Water that seeps past the packings of a plunger pump falls through three openings in the crankcase's underside, and this part must close them, gather the water and pass it to a G1/2 hose fitting in the middle. Measured from the centre of a flat machined recess, 296 x 72 mm with 22 mm corners, the openings are about 47 x 43 mm at -94, 0 and 94 mm along its length, and two M6 holes, 13 mm deep, lie at -132 and 132 mm; the pump's base is 73 mm below. There is no pressure, only splashed water and road dirt, and 300 are needed a year.

The cover has to seal one long joint and bring three streams to one outlet. At 300 a year I sand cast it in aluminium A356, machine the joint and paint it. The plate is 292 x 68 mm, which leaves 2 mm round it in the recess, and 10 mm thick.

A tray 232 x 42 mm and 3 mm deep links the openings, so water from the outer two reaches the middle. Round it runs a groove 4.8 mm wide and 2.8 mm deep; a 3.5 mm O-ring is squeezed 20% there.

A boss brings the middle to 14 mm, which leaves 11 mm of G1/2 thread below the tray. The M6 seats are sunk to 4 mm from the joint, so the 6 mm high heads end flush with the plate.

CAD program (FreeCAD, mm):

```python
"""Drain cover, drawn upside down: the origin is the centre of the joint, and z points down from the crankcase."""

import math

import FreeCAD as App
import Part
from FreeCAD import Vector

G_HALF = 20.955
CLEAR = {6: 6.6, 10: 11, 16: 17.5}
SPOT = {6: 11, 10: 18, 16: 26}
FACE_GROOVE_W = 4.8
FACE_GROOVE_H = 2.8
LID = (292, 68, 20)
LID_T = 10
LID_RING = (246, 57, 14.5)
LID_SCREWS, LID_SEAT = (-132, 132), 4
LID_TRAY = (232, 42, 10)
LID_TRAY_H = 3


def outline(points, radius, z=0):
    corners = [Vector(x, y, z) for x, y in points]
    arcs = []
    for i, corner in enumerate(corners):
        back = (corners[i - 1] - corner).normalize()
        ahead = (corners[(i + 1) % len(corners)] - corner).normalize()
        inward = (back + ahead).normalize()
        half = back.getAngle(ahead) / 2
        setback = radius / math.tan(half)
        middle = corner + inward * (radius / math.sin(half) - radius)
        arcs.append(Part.Arc(corner + back * setback, middle, corner + ahead * setback))
    edges = []
    for i, arc in enumerate(arcs):
        edges.append(Part.LineSegment(arcs[i - 1].EndPoint, arc.StartPoint).toShape())
        edges.append(arc.toShape())
    return Part.Wire(edges)


def rounded(size, z=0):
    width, height, radius = size
    x, y = width / 2, height / 2
    return outline([(-x, -y), (x, -y), (x, y), (-x, y)], radius, z)


def grown(size, by):
    return size[0] + 2 * by, size[1] + 2 * by, size[2] + by


def prism(wire, height):
    return Part.Face(wire).extrude(Vector(0, 0, height))


def lid_casting():
    # The sides draft by 2 degrees from the full size at z = -2
    slope = math.tan(math.radians(2))
    sections = [rounded(grown(LID, -(z + 2) * slope), z) for z in (0, LID_T)]
    lid = Part.makeLoft(sections, True, True)
    lid = lid.makeFillet(2, [e for e in lid.Edges if e.BoundBox.ZMin > LID_T - 0.01])
    boss = Part.makeCone(18, 15, 5, Vector(0, 0, LID_T - 1))

    foot = outline([(0, 31), (-15, -20), (0, -31), (15, -20)], 2, LID_T - 1)
    crest = outline([(0, 14), (-9, -18), (0, -25), (9, -18)], 1, LID_T - 1 + 4.5)
    rib = Part.makeLoft([foot, crest], True, False)
    lid = lid.fuse(boss)
    for x in (-76, 0, 76):
        lid = lid.fuse(rib.translated(Vector(x, 0, 0)))
    return lid


def make_inspection_cover():
    groove = prism(rounded(grown(LID_RING, FACE_GROOVE_W / 2)), FACE_GROOVE_H).cut(
        prism(rounded(grown(LID_RING, -FACE_GROOVE_W / 2)), FACE_GROOVE_H)
    )
    tray = prism(rounded(LID_TRAY), LID_TRAY_H)
    lid = lid_casting().cut(groove).cut(tray)
    for x in LID_SCREWS:
        hole = Part.makeCylinder(CLEAR[6] / 2, LID_T, Vector(x, 0, 0))
        spot_face = Part.makeCylinder(SPOT[6] / 2, 60, Vector(x, 0, LID_SEAT))
        lid = lid.cut(hole).cut(spot_face)
    return lid


lid = make_inspection_cover().cut(Part.makeCylinder(G_HALF / 2, 20))

result = lid
Part.show(result)
```
